A thruster hangs below a frame rail of a pool robot, and this piece joins the two and keeps the thruster's aim. Distances are from the thruster's axis, square to it. The thruster's vial ends at 14.5 mm. Its steel clamp has an M6 threaded boss from 15.5 to 22.7 mm, with a flat top 8.5 mm wide. The rail is a PP-R pipe, 20 mm outside with a 3.4 mm wall, parallel to the thruster's axis at 47 mm.

A 50 N knock can come sideways on the vial's nose, 27 mm ahead of this piece, which adds 1.35 N m of twist. It must not work loose in chlorinated water, and nothing should stand out above the rail. Quantity: 200 a year.

It is turned from stainless bar, 41 mm long, so it starts 1.5 mm clear of the vial and ends flush with the rail's far side. The M6 thread ends in a 4.7 mm relief, so an 8 mm collar can seat flat on the boss. Drawn up with 3 N m it is preloaded with about 2,500 N, or 145 MPa in the relief, and a knock cannot open the joint. The stud is round all over, so a 6 mm collet grips its shank for this. The thread takes threadlocker too, as a knock's twist can also come the way that unscrews it, and the pin in the rail does not lock it to the clamp.

The shank is 6 mm, to press into a 5.9 mm hole in the near wall. A 3 mm tip enters the far wall, so two walls share the bending and the rail loses less there. At the rail's face the knock gives 50 x 37 = 1,850 N mm, or 87 MPa in the solid shank.

A press fit in plastic won't hold the twist for long, so a 2.5 mm hole crosses the shank on the rail's axis for a spring pin. It is drilled only after the stud is tight in the clamp, because nobody can say beforehand where a thread will stop.

The model, in CadQuery:

```python
"""Stud. From its threaded foot at z = 0 to the tip that stands in the rail's upper wall."""

import cadquery as cq

PIPE_D = 20
PIPE_R = PIPE_D / 2
M6 = 6
CAN_D = 29
CAN_R = CAN_D / 2
CLAMP_T = 1.2
CLAMP_BEAD_H = 1
BOSS_H = 6
CROWN = CAN_R + CLAMP_BEAD_H + CLAMP_T
HANG = 47
STUD_L = 41
STUD_CHAMFER = 0.7
STUD_COLLAR_D, STUD_COLLAR_L, STUD_CONE_L = 8, 1, 2
STUD_RELIEF_D, STUD_RELIEF_L = 4.7, 1.5
STUD_TIP_D, STUD_TIP_L, STUD_EDGE = 3, 4.2, 0.3
PIN_D = 2.5
STUD_FOOT = HANG + PIPE_R - STUD_L
STUD_SEAT, STUD_PIN_Z = CROWN + BOSS_H - STUD_FOOT, HANG - STUD_FOOT


def outline(points, plane="XZ"):
    """A closed outline; on the XZ plane its points are (radius, z)."""
    return cq.Workplane(plane).polyline(points).close()


r, tip, collar, relief = M6 / 2, STUD_TIP_D / 2, STUD_COLLAR_D / 2, STUD_RELIEF_D / 2
run_out, cone, shoulder = STUD_SEAT - STUD_RELIEF_L, STUD_SEAT + STUD_COLLAR_L, STUD_L - STUD_TIP_L
part = outline([(0, 0), (r - STUD_CHAMFER, 0), (r, STUD_CHAMFER), (r, run_out), (relief, run_out), (relief, STUD_SEAT), (collar, STUD_SEAT), (collar, cone),
                (r, cone + STUD_CONE_L), (r, shoulder - STUD_CHAMFER), (r - STUD_CHAMFER, shoulder), (tip, shoulder),
                (tip, STUD_L - STUD_EDGE), (tip - STUD_EDGE, STUD_L), (0, STUD_L)]).revolve(360, (0, 0, 0), (0, 1, 0))
pin = cq.Workplane("YZ", origin=(0, 0, STUD_PIN_Z)).circle(PIN_D / 2).extrude(M6, both=True)

result = part.cut(pin)
```
